This casing holds 0.85 litre of oil round a vacuum pump's block and sheds its heat: oil 70 °C, room up to 45 °C, 0.5 bar inside. Datum: shaft axis, y up; z forward from the housing's face.

- Housing: M6 screws at (±58, 85) and (±58, −66); O-ring 162×2 on a line 124×161, corners 31, centred at y 10.
- Block inside: x ±51, y −49 to 65, to z 145.
- Front face, z 192: sight glass 42×98 centred at (−21.5, 26.5), view 18×74, M4 screws 15 mm to each side, at its mid-height and 42 above and below. Air tube, 12 mm with 12×2 O-ring, at (30, 26.5); its cover plate has M4 at (45, 42) and (15, 11).
- M16×1.5 plugs: drain in front at (−21.5, −55), filler on top at x −21.5.
- A snap-on front cover hooks on at z 124 above and z 166 below.

We build 4,000 a year.

A deep, finned, oil-tight box at 4,000 a year is work for a die. It is cast in A380, which carries heat well, then milled at the joint, tapped and painted.

- **Walls:** about 4 mm at the open end and 5 mm in front. The inside tapers 0.7° so the core draws out, and still clears the block.
- **Fins:** 6.5 mm high at 10.8 mm pitch. Each pitch gains 13 mm of flank, which more than doubles the surface there. Their gaps widen upward and downward from a line near mid-height, so slides can draw. The cover's hooks catch behind them.
- **Joint:** 124 × 161 mm at 0.05 N/mm² pushes with 1,000 N, or 250 N a screw. The groove is 1.5 mm deep and squeezes the 2 mm cord by 25%, metal to metal. Fins are cut away at the corners for screws and key.
- **Front threads:** the M4 holes end inside bosses that reach 13.5 mm back, so no oil creeps out along a screw.

CAD program (build123d, mm):

```python
"""Oil casing."""

from collections import namedtuple
from math import radians, tan
from build123d import *

Holes = namedtuple("Holes", "kind d depth points level out pitch", defaults=("+Z", 0))
Groove = namedtuple("Groove", "width depth start end level out", defaults=("+Z",))
Band = namedtuple("Band", "corners level out")  # an O-ring's groove round clockwise (x, y, radius) corners
WAYS = {"+X": (1, 0, 0), "-X": (-1, 0, 0), "+Y": (0, 1, 0), "-Y": (0, -1, 0), "+Z": (0, 0, 1), "-Z": (0, 0, -1)}
COARSE = {4: 0.7, 5: 0.8, 6: 1, 8: 1.25}
UP, DOWN = (Align.CENTER, Align.CENTER, Align.MIN), (Align.CENTER, Align.CENTER, Align.MAX)
CUT = Mode.SUBTRACT
RING_W = 2.5
RING_DEPTH = 1.5
SEAT_LEAD = 0.8
SEAT_ANGLE = 30
HALF = 67
TOP = 95
DRAFT = 0.6
SLOPE = tan(radians(DRAFT))
BALLAST = (30, 26.5)
CASING_L, CASING_BOTTOM, CASING_WALL, PARTING = 192, -75, 5, -6
FIN_PITCH, FIN_T, FIN_H, FINS, NOTCHED_FINS, RIB_H = 10.8, 4.6, 6.5, 17, 5, 6
CASING_SCREWS = [(-58, 85), (58, 85), (58, -66), (-58, -66)]
ROOM_W, ROOM_H, ROOM_R, ROOM_DRAFT, ROOM_Y = 112, 149, 25, 0.7, (TOP + CASING_BOTTOM) / 2
LAND_W, LAND_H, LAND_R = 124, 161, 31  # the line of an O-ring 162 x 2
CASING_RING = [(x * LAND_W / 2, ROOM_Y + y * LAND_H / 2, LAND_R) for x, y in ((-1, -1), (-1, 1), (1, 1), (1, -1))]
GLASS = (-21.5, BALLAST[1])
SIGHT_W = 18
SIGHT_H = 74
GLASS_SCREWS = [(x, y) for x in (-15, 15) for y in (-42, 0, 42)]
DRAIN, DRAIN_BOSS, FILL = (GLASS[0], -55), 11, (GLASS[0], 162.7)
PLUG_D = 16
PLUG_PITCH = 1.5
COVER_W = 52
COVER_WALL = 2.2
LUG_FIN = 6
PLATE_SCREWS = [(15, 15.5), (-15, -15.5)]
TUBE_D = 12
LEAN = 6.5
SPOT = 0.5


def shifted(points, by):
    return [(x + by[0], y + by[1]) for x, y in points]


CASING_CUTS = [Holes("drill", 6.6, 9, CASING_SCREWS, 0, "-Z"), Band(CASING_RING, 0, "-Z"),
               Holes("tap", 4, 8.5, shifted(GLASS_SCREWS, GLASS) + shifted(PLATE_SCREWS, BALLAST), CASING_L),
               Holes("drill", TUBE_D + 0.3, CASING_WALL + 1, [BALLAST], CASING_L), Holes("flat", TUBE_D + 3, 2.6, [BALLAST], CASING_L),
               Holes("flat", 23, SPOT, [DRAIN], CASING_L), Holes("tap", PLUG_D, 14.5, [DRAIN], CASING_L, "+Z", PLUG_PITCH),
               Holes("tap", PLUG_D, 16, [FILL], TOP, "+Y", PLUG_PITCH)]


def spot(point, level, out):
    """A point of a face, in space."""
    k = "XYZ".index(out[1])
    return Vector(*point[:k], level, *point[k:])


def pilot(h):
    """Diameter and depth of the hole that is drilled first."""
    pitch = h.pitch or COARSE.get(h.d, 0)
    return {"tap": (round(h.d - pitch, 2), h.depth + 2 * pitch), "ream": (h.d - 0.2, h.depth + 1)}.get(h.kind, (h.d, h.depth))


def machine(cuts):
    """Cuts holes and grooves into the part that is being built."""
    for c in cuts:
        if isinstance(c, Band):
            add(Pos(0, 0, c.level) * swept(c.corners, Face.make_rect(2 * RING_DEPTH, RING_W)), mode=CUT)
            continue
        if isinstance(c, Groove):
            a, b = Vector(c.start), Vector(c.end)
            with BuildSketch(Plane.XY.offset(c.level)) as slot:
                SlotCenterPoint((a + b) / 2, b, c.width)
            extrude(slot.sketch, -c.depth * WAYS[c.out][2], mode=CUT)
            continue
        with Locations(*[Plane(spot(p, c.level, c.out), z_dir=WAYS[c.out]) for p in c.points]):
            if c.kind == "ring":
                add(Pos(0, 0, -c.depth) * ring(c.d - 2 * RING_W, c.d, c.depth), mode=CUT)
            else:
                for d, depth in {(c.d, c.depth), pilot(c)}:
                    Cylinder(d / 2, depth, align=DOWN, mode=CUT)
            if c.kind == "seat":
                Cone(c.d / 2, c.d / 2 + SEAT_LEAD * tan(radians(SEAT_ANGLE)), SEAT_LEAD, align=DOWN, mode=CUT)


def rounded(w, h, r, *places):
    with BuildSketch() as s, Locations(*places or [(0, 0)]):
        RectangleRounded(w, h, r)
    return s.sketch


def discs(d, *places):
    with BuildSketch() as s, Locations(*places or [(0, 0)]):
        Circle(d / 2)
    return s.sketch


def cornered(corners):
    """A face within clockwise (x, y, radius) corners."""
    with BuildSketch() as s:
        Polygon(*[c[:2] for c in corners[::-1]], align=None)
        for x, y, r in corners:
            fillet(s.vertices().sort_by_distance((x, y, 0))[0], r)
    return s.sketch


def swept(corners, section):
    """A section led once round an outline."""
    path = cornered(corners).wire()
    with BuildPart() as p:
        sweep(Plane(path @ 0, (0, 0, 1), path % 0) * section, path)
    return p.part


def barrel(half, bottom, top, r, lean=LEAN, widest=0, crown=150):
    """An outline whose sides lean in above and below its widest line."""
    side = [(half - abs(y - widest) * tan(radians(lean)), y) for y in (bottom, widest, top)]
    with BuildSketch() as s:
        Polygon(*side, *[(-x, y) for x, y in side[::-1]], align=None)
        fillet([v for v in s.vertices() if abs(v.Y - widest) > 1], r)
        if crown:
            fillet([v for v in s.vertices() if abs(v.Y - widest) < 1], crown)
    return s.sketch


def drafted(outline, z0, z1, angle=DRAFT, edge=0, plane=Plane.XY):
    """Each face of an outline drawn from z0 to z1, narrowing by the draft angle, its far edge rounded."""
    solids, axis = [], Axis(plane.origin, plane.z_dir * (z1 - z0))
    for face in outline.faces():
        with BuildPart() as p:
            extrude(plane.offset(z0) * face, abs(z1 - z0), dir=axis.direction)
            draft(p.faces().sort_by(axis)[1:-1], Plane(plane.offset(z0).origin, z_dir=axis.direction), angle)
            if edge:
                fillet(p.faces().sort_by(axis)[-1].edges(), edge)
        solids += p.solids()
    return solids


def ring(bore, outside, length):
    with BuildPart() as p:
        Cylinder(outside / 2, length, align=UP)
        Hole(bore / 2)
    return p.part


def fin_z(k):
    """The middle of a fin, counted from the front."""
    return CASING_L - FIN_T / 2 - k * FIN_PITCH


def gap_half(y):
    return (FIN_PITCH - FIN_T) / 2 + abs(y - PARTING) * SLOPE


def casing_outline(inset=0, r=10):
    return barrel(HALF - inset, CASING_BOTTOM + inset, TOP - inset, r, DRAFT, PARTING, 0)


def casing_casting(stock=0):
    with BuildPart() as p:
        extrude(Pos(0, 0, -stock) * casing_outline(), CASING_L + stock)
        with BuildSketch(Plane.YZ), Locations(*[(0, fin_z(k + 0.5)) for k in range(FINS)]):
            for y0, y1 in ((PARTING + RIB_H / 2, TOP + 1), (CASING_BOTTOM - 1, PARTING - RIB_H / 2)):
                Polygon((y0, -gap_half(y0)), (y1, -gap_half(y1)), (y1, gap_half(y1)), (y0, gap_half(y0)), align=None)
        extrude(amount=HALF + 1, both=True, mode=CUT)
        with BuildSketch(Plane.XY.offset(fin_z(FINS - 0.5))):  # room for the screws and their key
            with Locations(*[(x + (6 if x > 0 else -6), y + (6 if y > 0 else -6)) for x, y in CASING_SCREWS]):
                RectangleRounded(27, 27, 7)
        extrude(amount=NOTCHED_FINS * FIN_PITCH, mode=CUT)
        extrude(casing_outline(FIN_H, 30), CASING_L)
        add(drafted(discs(27, FILL), FIN_H + 1 - TOP, -TOP - stock, 2, plane=Plane.XZ))
        add(drafted(rounded(COVER_W - 2 * COVER_WALL - 0.4, 2.2, 0.8, (GLASS[0], fin_z(LUG_FIN))), -TOP, -TOP - 7, 1, plane=Plane.XZ))  # locates the cover
        add(drafted(rounded(ROOM_W, ROOM_H, ROOM_R, (0, ROOM_Y)), -1, CASING_L - CASING_WALL, ROOM_DRAFT, 2), mode=CUT)
        add(drafted(discs(10, *shifted(GLASS_SCREWS, GLASS), *shifted(PLATE_SCREWS, BALLAST)), CASING_L - 1, CASING_L - 13.5, 3))
        add(drafted(discs(24, DRAIN), CASING_L - 1, CASING_L - DRAIN_BOSS, 3))
        add(drafted(rounded(SIGHT_W, SIGHT_H, 6, GLASS), CASING_L + 1, CASING_L - CASING_WALL - 1, 4), mode=CUT)
        with BuildSketch(Plane.XY.offset(CASING_L - 0.6)):  # label panels
            for y0, y1 in ((73, 88), (-70, -7)):
                with Locations((28.5, (y0 + y1) / 2)):
                    Rectangle(46, y1 - y0)
        extrude(amount=2, mode=CUT)
    return p.part


with BuildPart() as p:
    add(casing_casting())
    machine(CASING_CUTS)

result = p.part
```
